On a quadcopter's motor the bell is the rotating cap that links shaft, magnets and propeller. Above the arm, in mm: the shaft has a 5.03 seat and a 7 flange whose top is at 13.4; the propeller's 13 hub is clamped on the bell at 17. A steel ring, 26 inside and 28 outside, runs from 4.6 to 12.1 and must be carried concentrically. Inside it, 14 magnets 4.2 wide need even spacing, with their tops at 11. The fixed coils reach 12 high and 10.2 radius, and must be cooled; the fixed bearing tube in their middle, 10.96 across, reaches 12.6. The bell drives the propeller with 0.15 N·m at 28,000 rpm; the 12.5 N of thrust goes from the propeller's nut straight into the shaft. Plan for 12,000 a year.

Balance at 28,000 rpm depends on the bore and the ring's seat sharing one axis, so bore, spigot and crown are turned in one chucking. The metal is 7075 aluminium, light and strong in thin sections.

The 5 mm bore is pressed on the shaft, and an 11 mm face at height 17 takes the propeller. A spigot of 25.96 mm centres the steel ring to within 0.02 mm, the room left all round for glue. Ring and magnets weigh 10 g, and that far off centre they would shake the motor with 1.7 N at 28,000 rpm, so each rotor is spun and balanced to G6.3 in two planes once the glue has set. Fourteen slots, 4.25 mm wide, are milled up into the spigot to height 11; the teeth left between them space the magnets, and the slots' ends set their height.

Four windows, 4.8 mm wide, let air through to the coils. The spokes between them carry the torque from ring to hub, and are about 2.2 mm thick at 8 mm radius. The underside is vaulted and clears the coils by at least 0.4 mm and the bearing tube by 0.6 mm.

The part in CadQuery (millimetres):

```python
"""Motor bell."""

import math
import cadquery as cq

BELL_D = 28
RING_BORE = 26
RING_Z = 4.6
RING_H = 7.5
POLES = 14
MAGNET_W = 4.2
GLUE_LINE = 0.02
SPIGOT_Z, SPIGOT_BORE = 9.5, 24
MAGNET_TOP, MAGNET_SLOT = 11, MAGNET_W + 0.05  # the spigot is slotted, and its teeth space the magnets
RIM_Z, RIM_TOP, RIM_IN = RING_Z + RING_H, 13.5, 12.5
SEAT_D, SEAT_Z, CONE_TOP = 11, 17, 15.8
HUB_UNDER, HUB_UNDER_D, VAULT_Z, VAULT_R = 13.4, 8, 12.4, 10.5
WINDOWS, WINDOW_W, WINDOW_IN, WINDOW_OUT = 4, 4.8, 5.7, 11.8
LEDGE_R, LEDGE_D, LEDGE_Z = 8.8, 6.4, 14.4  # the step round each window
SCALLOP_IN, SCALLOP_OUT, SCALLOP_HALF, SCALLOP_FLOOR, SCALLOP_R = 8.2, 12.4, 44, 13.2, 1.25
SHAFT_D = 5
EDGE = 0.3


def polar(radius, angle):
    return radius * math.cos(math.radians(angle)), radius * math.sin(math.radians(angle))


def turned(points):
    """The half section of a round piece, as radius and height."""
    return cq.Workplane("XZ").polyline(points).close()


def bell_scallop():
    """The shallow lens round the outer end of a window."""
    x, y = polar(SCALLOP_OUT, SCALLOP_HALF)
    return (
        cq.Workplane("XY", origin=(0, 0, SCALLOP_FLOOR))
        .moveTo(x, -y)
        .threePointArc((SCALLOP_OUT, 0), (x, y))
        .threePointArc((SCALLOP_IN, 0), (x, -y))
        .close()
        .extrude(SEAT_Z)
        .edges("|Z")
        .fillet(SCALLOP_R)
    )


BELL_TOP = [(SHAFT_D / 2, SEAT_Z), (SEAT_D / 2, SEAT_Z), (SEAT_D / 2, CONE_TOP), (RIM_IN, RIM_TOP), (BELL_D / 2 - 0.6, RIM_TOP), (BELL_D / 2, RIM_TOP - 0.6)]
SPIGOT_R = RING_BORE / 2 - GLUE_LINE

under = [(BELL_D / 2, RIM_Z), (SPIGOT_R, RIM_Z), (SPIGOT_R, SPIGOT_Z + EDGE), (SPIGOT_R - EDGE, SPIGOT_Z), (SPIGOT_BORE / 2, SPIGOT_Z), (SPIGOT_BORE / 2, VAULT_Z),
         (VAULT_R, VAULT_Z), (HUB_UNDER_D / 2, HUB_UNDER), (SHAFT_D / 2 + EDGE, HUB_UNDER), (SHAFT_D / 2, HUB_UNDER + EDGE)]
bell = turned(BELL_TOP + under).revolve(360, (0, 0, 0), (0, 1, 0))

scallop = bell_scallop()
for i in range(WINDOWS):
    bell = bell.cut(scallop.rotate((0, 0, 0), (0, 0, 1), i * 360 / WINDOWS))

ledges = (
    cq.Workplane("XY", origin=(0, 0, LEDGE_Z))
    .polarArray(LEDGE_R, 0, 360, WINDOWS)
    .circle(LEDGE_D / 2)
    .extrude(SEAT_Z)
)
windows = (
    cq.Workplane("XY")
    .polarArray((WINDOW_IN + WINDOW_OUT) / 2, 0, 360, WINDOWS)
    .slot2D(WINDOW_OUT - WINDOW_IN, WINDOW_W)
    .extrude(SEAT_Z)
)
magnet_slots = (
    cq.Workplane("XY")
    .polarArray(SPIGOT_R, 0, 360, POLES)
    .rect(MAGNET_SLOT, MAGNET_SLOT)
    .extrude(MAGNET_TOP)
)

result = bell.cut(ledges).cut(windows).cut(magnet_slots)
```
